We need a replaceable grip face for the jaws of a small sprue gripper. It sits on a flat aluminium plate 20 mm long, 16 mm wide and 3 mm thick. The plate has four holes, 10 mm apart along its length and 8 mm across, centred. Each is 4 mm for the first 1.5 mm from the pad's side, then 5.2 mm.

Two facing plates stand 36 mm apart when open, and 25 mm must stay clear between the pads. Their length is then upright. To close, each plate swings about a pivot 26 mm above its middle and 9.25 mm in front of its face, so the lower ends come together first. The work is a sprue 4 to 20 mm thick, often round, lying along or across the pad, at up to 120 °C. Each pad presses with about 22 N at most at its centre.

An operator changes it by hand, with the gripper on the robot. Yearly need: 3,000, from one simple mould.

Hot sprues and a change by hand point to silicone, compression moulded in one piece with its fastenings. Four studs with 4 mm necks carry 5 mm heads that squeeze through the plate and open in the counterbores. Their tips are rounded by 0.6 mm to lead in, and stand 0.4 mm proud of the plate.

The block is 20 x 16 mm and 3.8 mm thick at its corners. Two shallow vees cross on its face to seat a round sprue: one runs across the pad, 14 mm wide and 1.8 mm deep, and the other runs along it, 12 mm wide and 1.5 mm deep. The pads' lower ends meet at a swing of about 22°, when the middles of the vees across are still some 10 mm apart over the teeth. So a sprue lying across finds its seat only from about 11 mm up. A thinner one is held between the lower ends by friction alone, and this grip must be tried on a 4 mm sprue before the mould is cut. Where the vees cross, 2 mm of rubber is left under the teeth.

The face carries 15 by 12 pyramid teeth, 0.45 mm high at 1.3 mm pitch. Their sloping sides release from the mould. Over the teeth the pad is 4.25 mm thick, so two pads leave 36 - 8.5 = 27.5 mm clear.

The part in FreeCAD (millimetres):

```python
"""Pad 35."""

import math

import FreeCAD as App
import Part
from FreeCAD import Vector

PLATE_L = 20
PLATE_T = 3
STUD_D = 4
STUD_NECK_L = 1.5
STUD_HEAD_D = 5
STUD_LEAD = 0.6
A_PLATE_W = 16
A_STUD_PITCH_Y = 8
A_STUD_PITCH_Z = 10
A_STUD_PROUD = 0.4
A_PAD_T = 3.8
A_VEE_L = 14
A_VEE_L_DEPTH = 1.8
A_VEE_W = 12
A_VEE_W_DEPTH = 1.5
A_TOOTH_PITCH = 1.3
A_TOOTH_ROWS = 15
A_TOOTH_COLUMNS = 12
A_TOOTH_H = 0.45
A_TOOTH_ROOT = 0.2
A_TOOTH_BASE = 1.25
A_TOOTH_TAPER = 37


def stud(length):
    """A headed stud that snaps through the jaw plate; its tip is the lead-in."""
    neck = Part.makeCylinder(STUD_D / 2, STUD_NECK_L, Vector(0, 0, -STUD_NECK_L))
    head = Part.makeCylinder(STUD_HEAD_D / 2, length - STUD_NECK_L, Vector(0, 0, -length))
    tip = min(head.Edges, key=lambda e: e.BoundBox.ZMax)
    return neck.fuse(head.makeFillet(STUD_LEAD, [tip])).removeSplitter()


def pad_height_35(x, y):
    """Thickness of the size 35 pad under its teeth, where the two vees cross."""
    return A_PAD_T - max(0, A_VEE_L_DEPTH * (1 - abs(x) / (A_VEE_L / 2)), A_VEE_W_DEPTH * (1 - abs(y) / (A_VEE_W / 2)))


def grid_points(pitch_x, pitch_y, count_x, count_y):
    """Points of a grid centred on the origin."""
    return [
        Vector((i - (count_x - 1) / 2) * pitch_x, (j - (count_y - 1) / 2) * pitch_y, 0)
        for i in range(count_x)
        for j in range(count_y)
    ]


# The wedge narrows along y, so it is turned to stand on z
base = A_TOOTH_BASE / 2
top = base - (A_TOOTH_ROOT + A_TOOTH_H) * math.tan(math.radians(A_TOOTH_TAPER))
tooth = Part.makeWedge(-base, -A_TOOTH_ROOT, -base, -top, -top, base, A_TOOTH_H, base, top, top)
tooth = tooth.rotated(Vector(0, 0, 0), Vector(1, 0, 0), 90)

grid = grid_points(A_TOOTH_PITCH, A_TOOTH_PITCH, A_TOOTH_ROWS, A_TOOTH_COLUMNS)

pad = Part.makeBox(PLATE_L, A_PLATE_W, A_PAD_T, Vector(-PLATE_L / 2, -A_PLATE_W / 2, 0))
for across, along, width, depth in (
    (Vector(1, 0, 0), Vector(0, 1, 0), A_VEE_L, A_VEE_L_DEPTH),
    (Vector(0, 1, 0), Vector(1, 0, 0), A_VEE_W, A_VEE_W_DEPTH),
):
    start = along * -PLATE_L
    left = start + across * (-width / 2) + Vector(0, 0, A_PAD_T)
    bottom = start + Vector(0, 0, A_PAD_T - depth)
    right = start + across * (width / 2) + Vector(0, 0, A_PAD_T)
    vee = Part.Face(Part.makePolygon([left, bottom, right, left]))
    pad = pad.cut(vee.extrude(along * (2 * PLATE_L)))

teeth = [tooth.translated(Vector(p.x, p.y, pad_height_35(p.x, p.y))) for p in grid]
peg = stud(PLATE_T + A_STUD_PROUD)
studs = [peg.translated(p) for p in grid_points(A_STUD_PITCH_Z, A_STUD_PITCH_Y, 2, 2)]

result = pad.multiFuse(teeth + studs).removeSplitter()
Part.show(result)
```
